Inside each fingertip of a prosthetic hand we need a core that hinges on the finger and carries a bonded plastic tip. Datum: the hinge pin's axis; z toward the tip, y toward the back, mm.

- Pin Ø2.94, between cheeks 7.2 apart.
- Round the pin sits a return spring, Ø6.55, on an arbor 5.3 wide. Its 3.4 long leg pushes toward the tip: it leans 40.5° toward the palm, its outside 3.28 from the axis.
- Two pull links hold a Ø3 bush, 3.0 long, at y = -5.8, z = 4. The core turns on it.
- The plastic tip's underside follows z = 5.5 - 0.62y, never under 4. The core may enter the tip up to z = 16.2, the floor of its socket.

50 N press the pad toward the back at z = 42; the links then pull with 480 N. 6,000 a year.

Four jobs meet within a few millimetres: hinge, link lug, spring stop and tip mount. Milling that would take several set-ups, so I mould it in metal, part the tool at the slanted shoulder and feed it through the stem. Both bores are reamed, then the 420 stainless is hardened.

Two ears, 0.75 mm thick, stand outside the arbor and 0.1 mm inside each cheek. The pin loads them with about 494 N: 494 / (2 × 0.75 × 2.94) = 112 MPa. The lug is 2.8 mm wide, so it runs free on the 3.0 mm bush while the links are clamped on the bush's ends. Between the ears a roof lies parallel to the spring's leg and takes its push.

The tip sits on a tapered stem, 4.4 mm thick at z = 5 and 3.4 at z = 16. Where it leaves the shoulder, 50 × 35.6 N mm on Ø4.27 give 233 MPa. The taper centres the tip for bonding and releases from the mould.

The model, in build123d:

```python
"""Tip core. Two ears for the joint pin, a lug for the links, a roof for the spring's leg and a stem for the fingertip."""

import math
from build123d import *

PLAY = 0.1  # at each side of a fork
PIN_D, JOINT_D = 2, 3  # link pins, and the bore for the joint pin, whose shank is 2.94
RUN = 0.05  # what a running or bonded hole is wider than a bought pin
HARD_RUN = 0.1  # the same for a running hole that is hardened after reaming
LEAD_IN = 0.3  # chamfer at the mouth of a seat, and on what goes into a fork
TIP_PIN = (-5.8, 4)
LUG_W = 2.8
LUG_R = 2.4
LINK_BUSH = (PIN_D, 3, LUG_W + 2 * PLAY)  # bore, outside, length: the rivet clamps both links on it, and the lug runs free
FORK_IN = 7.2
WIRE_D = 0.55
COIL_R = 3
SPRING_LEGS = (6, 3.4)
SPRING_LEAN = 15
SPRING_TURN = 62
ARBOR = (JOINT_D + RUN, 4.8, 5.3)  # centres the coil on the joint pin
ROOT_Z = 5.5
ROOT_SLOPE = 0.62
ROOT_FLAT = 4
ROOT_R = 2
STEM_Y, STEM_Z, STEM_D = -1.4, (5, 16), (4.4, 3.4)
CUT, KEEP = Mode.SUBTRACT, Mode.INTERSECT
X, Y, Z = Vector(1, 0, 0), Vector(0, 1, 0), Vector(0, 0, 1)


def belt(*spots):
    """The face inside a belt laid anticlockwise round circles (u, v, radius); no radius is a corner, a negative one a hollow."""
    spots = [(Vector(s[0], s[1]), s[2] if len(s) > 2 else 0) for s in spots]
    runs = []
    for (a, ra), (b, rb) in zip(spots, spots[1:] + spots[:1]):
        turn = math.atan2((b - a).Y, (b - a).X) + math.asin((ra - rb) / (b - a).length)
        right = Vector(math.sin(turn), -math.cos(turn))
        runs.append((a + right * ra, b + right * rb))
    edges = []
    for (p, q), (r, _) in zip(runs, runs[1:] + runs[:1]):
        edges.append(Edge.make_line(p, q))
        if (r - q).length > 1e-6:
            edges.append(Edge.make_tangent_arc(q, q - p, r))
    return Face(Wire(edges))


def along_x(face, x0, x1):
    """A side profile (y, z), extruded."""
    return Solid.extrude(Plane.YZ.offset(x0) * face, X * (x1 - x0))


def along_y(face, y0, y1):
    """A front profile (x, z), extruded."""
    return Solid.extrude(Plane.XZ.offset(-y0) * face, Y * (y1 - y0))


def cone(at, way, d0, d1, length):
    return Solid.make_cone(d0 / 2, d1 / 2, length, Plane(at, z_dir=way))


def turned(*points):
    """A profile (diameter, z), revolved about z."""
    return Solid.revolve(Face(Wire.make_polygon([(d / 2, 0, z) for d, z in points])), 360, Axis.Z)


def hole(at, way, d, depth, sink=0, point=False):
    """Drills the piece in hand: from a point, with a 90 degree countersink and the drill's point if asked for."""
    mouth = [(sink, -1), (sink, 0), (d, (sink - d) / 2)] if sink else [(d, 0)]
    add(Plane(at, z_dir=way) * turned((0, mouth[0][1]), *mouth, (d, depth), (0, depth + 0.3 * d * point)), mode=CUT)


def cross_holes(d, *spots):
    for y, z in spots:
        hole((-20, y, z), X, d, 40)


def pointed(width, z0, z1):
    """A slab about x = 0 from z0 to z1, where it ends in a lead-in."""
    half, knee = width / 2, z1 + math.copysign(3 * LEAD_IN, z0 - z1)
    side = [(half + LEAD_IN, z0), (half + LEAD_IN, 2 * knee - z1), (half - 2 * LEAD_IN, 2 * z1 - knee)]
    return along_y(belt(*side, *((-x, z) for x, z in side[::-1])), -20, 20)


def swung(point, angle):
    """A point (y, z) turned toward the palm."""
    c, s = math.cos(math.radians(angle)), math.sin(math.radians(angle))
    return (point[0] * c - point[1] * s, point[0] * s + point[1] * c)


def root_z(y):
    return max(ROOT_Z - ROOT_SLOPE * y, ROOT_FLAT)


ROOT_KNEE = ((ROOT_Z - ROOT_FLAT) / ROOT_SLOPE + ROOT_R * math.tan(math.atan(ROOT_SLOPE) / 2), ROOT_FLAT + ROOT_R, -ROOT_R)


def under_root():
    return along_x(belt((-12, -3), (12, -3), (12, ROOT_FLAT), ROOT_KNEE, (-12, root_z(-12))), -12, 12)


def stem(play=0):
    """The core's tapered stem; with play, its socket."""
    (z0, z1), (d0, d1) = STEM_Z, STEM_D
    return cone((0, STEM_Y, z0 - 1), Z, d0 + play + (d0 - d1) / (z1 - z0), d1 + play, z1 - z0 + 1 + 2 * play)


EAR_X = (ARBOR[2] / 2 + PLAY, FORK_IN / 2 - PLAY)
machined = True

leg = [swung((COIL_R + WIRE_D / 2, t), SPRING_TURN - SPRING_LEAN - 6.5) for t in (SPRING_LEGS[1] + 0.2, 1)]
with BuildPart() as core:
    add(along_x(belt((-2.7, leg[0][1]), *leg, (2.7, leg[1][1]), (2.7, 8), (-2.7, 8)), -EAR_X[0], EAR_X[0]))
    add(along_x(belt((*TIP_PIN, LUG_R), (-1.6, 2.4), (-1.6, 10), (-4.4, 10)), -LUG_W / 2, LUG_W / 2))
    cross_holes(2 * COIL_R + WIRE_D + 0.5, (0, 0))
    for side in (1, -1):
        add(along_x(belt((0, 0, 2.7), (2.7, 8), (-2.7, 8)), side * EAR_X[0], side * EAR_X[1]))
    add(under_root() & pointed(2 * EAR_X[1], 12, -2.7), mode=KEEP)
    add(stem().cut(under_root()))
    if machined:
        cross_holes(JOINT_D, (0, 0))
        cross_holes(LINK_BUSH[1] + HARD_RUN, TIP_PIN)

result = core.part
```
